If the swivel axis of a painting robot overruns, a hard steel tooth under the turning part must hit something fixed. Design that fixed stop.

- It sits in a recess in the front of the cast aluminium base. The recess is 86 mm wide, with 10 mm corner radii, and open at the top and front. Its flat back wall can be tapped and lies 107.5 mm from the swivel axis.
- The tooth runs at 115 mm radius. It fills the space from 70.5 to 83 mm above the recess floor, and the turning part lies above that.
- The tooth's flanks are cut to meet a stop 12 mm wide, centred in the recess.
- A stalled drive pushes sideways with 9 kN. The stop must bear this without lasting bend.
- In a crash it absorbs about 200 J by yielding, and must not push with more than 23 kN.
- It is renewed from outside, with the robot assembled.
- Paint mist and solvent. Yearly need: 400.

This stop has to be strong enough for a stall and weak enough to bend in a crash. Ductile S355 plate can do both, if its tensile strength is capped. At 15 mm thick it is laser-cut in one outline, then deburred and zinc-plated.

An 84 x 32 mm foot fits the recess and takes two M12 screws from the front, 52 mm apart. A tongue rises from it to 79.5 mm above the recess floor, which gives 9 mm of contact with the tooth and 3.5 mm of air above.

The tongue tapers from 21 mm at the foot to the 12 mm that the tooth needs. The load acts 42 mm above the root: 9,000 × 42 / (15 × 21² / 6) = 343 MPa, under the 355 MPa yield. The taper keeps the stress within 12% of this over the lower half, so in a crash a long stretch bends, not one corner. The root has 4 mm fillets.

The 23 kN limit sets the root's width and the plate's strength. Once the tongue leans, the tooth bears on it with its lower edge, 37.5 mm above the root. The root gives way at 355 × (15 × 21² / 4) / 37.5 = 16 kN, and 200 J bend the tongue by about 13 mm. But steel hardens as it bends, and S355 may have a tensile strength of up to 630 MPa, which would give 28 kN. The plate is therefore ordered with a certified tensile strength of at most 520 MPa. Even then a 22 mm root would push with 25 kN; at 21 mm the push stays within 520 × (15 × 21² / 4) / 37.5 = 23 kN.

CAD program (CadQuery, mm):

```python
"""Stop blade. The swivel's stop. Its tongue bears a stalled drive; in a crash it bends, and the blade is renewed from outside.
The origin lies midway between the screws, on the outer face and 17 mm above the recess floor; y points up, and z to the recess's back wall."""

import cadquery as cq

CLEAR = {3: 3.4, 4: 4.5, 5: 5.5, 6: 6.6, 8: 9, 10: 11, 12: 13.5, 16: 18}

STOP_GROOVE = (20, 12)  # width and depth of the groove for the tooth in the base's top. The tongue's straight end is as high as the groove is deep
BLADE_FOOT, BLADE_TONGUE, BLADE_THICK = (84, 32), (21, 12, 62.5), 15  # foot; the tongue's root, tip and height over the bolts. With this root, S355 of at most 520 MPa tensile strength pushes with no more than 23 kN in a crash
BLADE_BOLTS = ((-26, 0), (26, 0)), 12
RECESS_CORNER = 10


root, tip, high = BLADE_TONGUE
spots, d = BLADE_BOLTS
side = ((root / 2, BLADE_FOOT[1] / 2), (tip / 2, high - STOP_GROOVE[1]), (tip / 2, high))

tongue = (
    cq.Workplane("XY")
    .polyline([*side, *((-x, y) for x, y in side[::-1])])
    .close()
    .extrude(BLADE_THICK)
)
blade = (
    cq.Workplane("XY")
    .rect(*BLADE_FOOT)
    .extrude(BLADE_THICK)
    .edges("|Z")
    .fillet(RECESS_CORNER)
    .union(tongue)
    .edges("|Z")
    .filter(lambda e: abs(abs(e.Center().x) - root / 2) < 0.1)
    .fillet(4)
    .faces(">Z")
    .workplane(origin=(0, 0, 0))
    .pushPoints(spots)
    .hole(CLEAR[d])
)

result = blade
```
